This is the front end of a 10 bar air cylinder, 1,500 a year. It mounts the cylinder, guides and seals the rod, and feeds the front chamber. All sizes are mm from the mounting shoulder.
- Frame, in front: 11.2 hole through a 7.4 web, then a 7/16-20 nut 4.0 thick. Behind: a seat open to the rear, which must set the port's direction. It is 16.1 wide, half round below the axis and straight-sided up to 11 above it, with 5.2 radii in the top corners.
- Port: #10-32 fitting at 9.9 behind, facing up. The frame's top is 12.7 from the axis, and is cut away 19 across round the port.
- Rod 4.76, in a bushing 6.38 outside and 9.5 long.
- Rod seal 7.94 outside, needing 2.2 of length, kept by a ring pressed 3.0 deep, 7.975 across with an 8.8 flange. Both enter from behind.
- Tube: 14.29 bore, 15.88 outside, starting 16.7 behind; its end is rolled inward by 0.5. O-ring 11.5 × 1.5.
- The piston comes to 25.4 and may overrun by 2.
- Thrust 160 N.

Most faces here must share one axis, so the head is turned from both ends in 6061-T6. Its flats are then milled and the port tapped.

The 7/16-20 nose is 11.5 mm long, enough for web and nut. Two flats 15.9 mm apart fit the frame's seat and keep the port upward while the nut is tightened. The port's face is 9.5 mm from the axis and open all round, so a fitting's gasket can seat.

From behind, a 9 mm air way lets the rod seal pass unfolded. The gland is 7.935 H7, because the press fit alone keeps the ring. A 20 degree ramp leads seal and ring in.

The spigot is 14.25 mm across and 6.2 mm long, which leaves the piston 2.5 mm of spare travel. It has a groove for the rolled tube end and one for the O-ring, which is squeezed by about 20%.

The part in CadQuery (millimetres):

```python
"""Cylinder head. The mounting shoulder is z = 0; the 7/16-20 nose points to -z and the port to +x."""

import cadquery as cq

INCH = 25.4
EDGE = 0.4  # chamfer on corners
MOUTH = 0.3  # chamfer at the mouths of small holes
LEAD_IN = 0.5  # chamfer at the mouth of the air way
UNF_10_D = 4.8
UNF_7_16_D = 11.1
PORT_AT = 42.7  # the front port faces the top; PORT_AT, CYLINDER_SEAT_AT and TUBE_FROM count from the frame's front face
CYLINDER_SEAT_AT = 32.8
BORE, CYLINDER_D = 9 / 16 * INCH, 5 / 8 * INCH
NOSE_L = 11.5
NOSE_CHAMFER = 0.8
TUBE_FROM = 49.5
HEAD_L = TUBE_FROM - CYLINDER_SEAT_AT
SPIGOT_D, SPIGOT_L = 14.25, 6.2
RAMP_L, RAMP_H = 0.8, 0.3  # 20 degree lead-in wherever a seal passes
ROLL_DEPTH, ROLL_FLAT, ROLL_L = 0.5, 1.1, 2  # the groove that each tube end is rolled into
O_GROOVE_AT, O_GROOVE_W, O_GROOVE_D = 2.8, 2.1, 11.9
PORT_SEAT_W, PORT_SEAT_AT = 9.5, 9.5  # open gasket face of a 10-32 fitting, 7.1 above the rod
HEAD_BLANK_D, HEAD_CROWN_L = 22, 2  # the head's ends are turned to a cone before its flats are milled
AIR_WAY_D, ROD_WAY_D = 9, 5.1  # the rod seal passes the air way untouched
BUSHING_SEAT_D, BUSHING_L, BUSHING_SUNK = 1 / 4 * INCH, 3 / 8 * INCH, 0.7
ROD_SEAL_SECTION = 1 / 16 * INCH
ROD_SEAL_AT, GLAND_L = 0.5, 5.2  # behind the head's mounting shoulder
GLAND_END = ROD_SEAL_AT + GLAND_L
SEAL_RAMP_L, SEAL_RAMP_H = 0.55, 0.2  # 20 degree lead-in of the gland
ROD_D = 4.76
ROD_SEAL_D = ROD_D + 2 * ROD_SEAL_SECTION


def turned(*corners):
    """A round piece, revolved about z from its half section: corners as (diameter, z)."""
    return (
        cq.Workplane("XZ")
        .polyline([(d / 2, z) for d, z in corners])
        .close()
        .revolve(360, (0, 0, 0), (0, 1, 0))
    )


def spigot():
    """The plug that the tube is rolled onto, from its shoulder at z = 0 along +z."""
    root_d = BORE - 2 * ROLL_DEPTH
    return turned(
        (0, 0), (root_d, 0), (root_d, ROLL_FLAT), (SPIGOT_D, ROLL_L),
        (SPIGOT_D, O_GROOVE_AT), (O_GROOVE_D, O_GROOVE_AT),
        (O_GROOVE_D, O_GROOVE_AT + O_GROOVE_W), (SPIGOT_D, O_GROOVE_AT + O_GROOVE_W),
        (SPIGOT_D, SPIGOT_L - RAMP_L), (SPIGOT_D - 2 * RAMP_H, SPIGOT_L), (0, SPIGOT_L))


def head_outline():
    """As round as the tube on the side away from the port, -x, with two flats and the port's face toward the top, +x."""
    r = CYLINDER_D / 2
    corner = (CYLINDER_D - PORT_SEAT_W) / 2
    return (
        cq.Workplane("XY")
        .moveTo(0, -r)
        .lineTo(PORT_SEAT_AT - corner, -r)
        .lineTo(PORT_SEAT_AT, -PORT_SEAT_W / 2)
        .lineTo(PORT_SEAT_AT, PORT_SEAT_W / 2)
        .lineTo(PORT_SEAT_AT - corner, r)
        .lineTo(0, r)
        .threePointArc((-r, 0), (0, -r))
        .close()
    )


head = turned(
    (0, -NOSE_L), (UNF_7_16_D - 2 * NOSE_CHAMFER, -NOSE_L), (UNF_7_16_D, NOSE_CHAMFER - NOSE_L),
    (UNF_7_16_D, 0), (CYLINDER_D - 2 * EDGE, 0), (HEAD_BLANK_D, HEAD_CROWN_L),
    (HEAD_BLANK_D, HEAD_L - HEAD_CROWN_L), (CYLINDER_D - 2 * EDGE, HEAD_L), (0, HEAD_L))
head = head.intersect(head_outline().extrude(NOSE_L + HEAD_L, both=True))
head = head.union(spigot().translate((0, 0, HEAD_L)))

# Bushing seat from the nose; air way and the rod seal's gland from the spigot
head = (
    head.faces("<Z").workplane(origin=(0, 0, 0))
    .hole(ROD_WAY_D)
    .faces("<Z").workplane(origin=(0, 0, 0))
    .cskHole(BUSHING_SEAT_D, BUSHING_SEAT_D + 2 * MOUTH, 90, BUSHING_SUNK + BUSHING_L)
    .faces(">Z").workplane(origin=(0, 0, 0))
    .cskHole(AIR_WAY_D, AIR_WAY_D + 2 * LEAD_IN, 90, HEAD_L + SPIGOT_L - GLAND_END)
)
head = head.cut(turned(
    (0, ROD_SEAL_AT), (ROD_SEAL_D, ROD_SEAL_AT), (ROD_SEAL_D, GLAND_END - SEAL_RAMP_L),
    (ROD_SEAL_D + 2 * SEAL_RAMP_H, GLAND_END), (0, GLAND_END)))

# Front port, 10-32
head = (
    head.faces(">X").workplane(origin=(0, 0, PORT_AT - CYLINDER_SEAT_AT))
    .cskHole(UNF_10_D, UNF_10_D + 2 * MOUTH, 90, PORT_SEAT_AT)
)

result = head
```
